Rental customers ram this camera into pipe joints. The lower arm's nose needs a guard that the workshop can replace.

The datum is the point where the swivel axis crosses the round body's own axis, with x forward and z up. The arm is 43.6 mm wide and its upper face is at z −12.75. Its front is flat at x 5, except for a round tongue of 12.5 mm radius about the axis, blended into the flat by 3.2 mm. Two M3 threads enter the flat at y ±16.5, z −17.7. The head is a 60 mm round body. From x 0 forward the arm already curves in, in plan on a 21.8 mm radius about the swivel axis and below on a 30 mm sphere about the datum. The guard may reach x 25. A camera drum turns just above the arm, so nothing may rise over its upper face.

It takes 300 N straight back, in water and grit. One per head, 300 a year plus spares.

The blow should go straight into the arm, not through the screws. The guard therefore seats on the two flats beside the tongue, and clears the tongue by 0.1 mm so that it cannot rock on it.

It is milled from 6061-T6 and anodised red. A mould for a plastic guard would have to be paid for by 300 pieces a year; a milled one needs none.

In plan the nose is an arc of 21.8 mm radius that runs into the arm's sides, so no step catches on a joint. Below, it follows the round body and ends in a cone toward the front, which helps it ride up over an edge. The upper front edge is chamfered 0.5 mm.

The two screws go in from the front. Their heads sink in 5.8 mm holes, with 2.4 mm of metal beneath, and stand nowhere proud.

The part in CadQuery (millimetres):

```python
"""Bumper. The origin is where the swivel axis crosses the round body's axis; z is up, but x runs backward here, so what lies ahead of the swivel axis has a negative x."""

from math import sqrt
import cadquery as cq

BODY_R = 30
ARM_R = 21.8
GAP_Z = 12.75
FACET_X, FACET_R = -17.5, 14
CLEAR = {1.6: 1.8, 2: 2.2, 2.5: 2.7, 3: 3.2}
BUMPER_X, TONGUE_R, TONGUE_BLEND, BUMPER_EDGE = -5, 12.5, 3.2, 0.5
BUMPER_SCREWS, BUMPER_HOLE_D, BUMPER_SEAT_X = [(16.5, -17.7), (-16.5, -17.7)], 5.8, -7.4
CREASE_R = sqrt(BODY_R**2 - FACET_X**2)
FACET_TIP = (-ARM_R - 0.2, FACET_R - 0.2 * (CREASE_R - FACET_R) / (ARM_R + FACET_X))


def ahead(x):
    """A face that looks along -x; y is mirrored on it."""
    return cq.Plane(origin=(x, 0, 0), xDir=(0, -1, 0), normal=(-1, 0, 0))


def bumper_plan(play=0.0):
    """All that lies ahead of the lower arm's seat and its round tongue."""
    inner_r = TONGUE_R + play
    outer_y = sqrt(ARM_R**2 - BUMPER_X**2)
    inner_y = sqrt(inner_r**2 - BUMPER_X**2)
    return (
        cq.Workplane("XY", origin=(0, 0, -GAP_Z))
        .moveTo(BUMPER_X, outer_y)
        .threePointArc((-ARM_R, 0), (BUMPER_X, -outer_y))
        .lineTo(BUMPER_X, -inner_y)
        .threePointArc((-inner_r, 0), (BUMPER_X, inner_y))
        .close()
    )


PLAY = 0.1

# The round body's outside: facet, then the ball-shaped nose
body = (
    cq.Workplane("XY")
    .moveTo(FACET_TIP[0], 0)
    .lineTo(*FACET_TIP)
    .lineTo(FACET_X, CREASE_R)
    .threePointArc((FACET_X / 2, sqrt(BODY_R**2 - (FACET_X / 2) ** 2)), (0, BODY_R))
    .lineTo(0, 0)
    .close()
    .revolve(360, (0, 0, 0), (1, 0, 0))
)

bumper = (
    bumper_plan(PLAY)
    .extrude(-BODY_R)
    .edges("|Z")
    .edges(cq.selectors.BoxSelector((BUMPER_X - 1, -TONGUE_R, -100), (BUMPER_X + 1, TONGUE_R, 0)))
    .fillet(TONGUE_BLEND + PLAY)
    .faces(">Z")
    .edges("<X")
    .chamfer(BUMPER_EDGE)
    .intersect(body)
)

# Screw holes, with the heads' seats sunk in from ahead
bumper = (
    bumper.copyWorkplane(cq.Workplane(ahead(-ARM_R)))
    .pushPoints(BUMPER_SCREWS)
    .cboreHole(CLEAR[3], BUMPER_HOLE_D, ARM_R + BUMPER_SEAT_X)
)

result = bumper
```
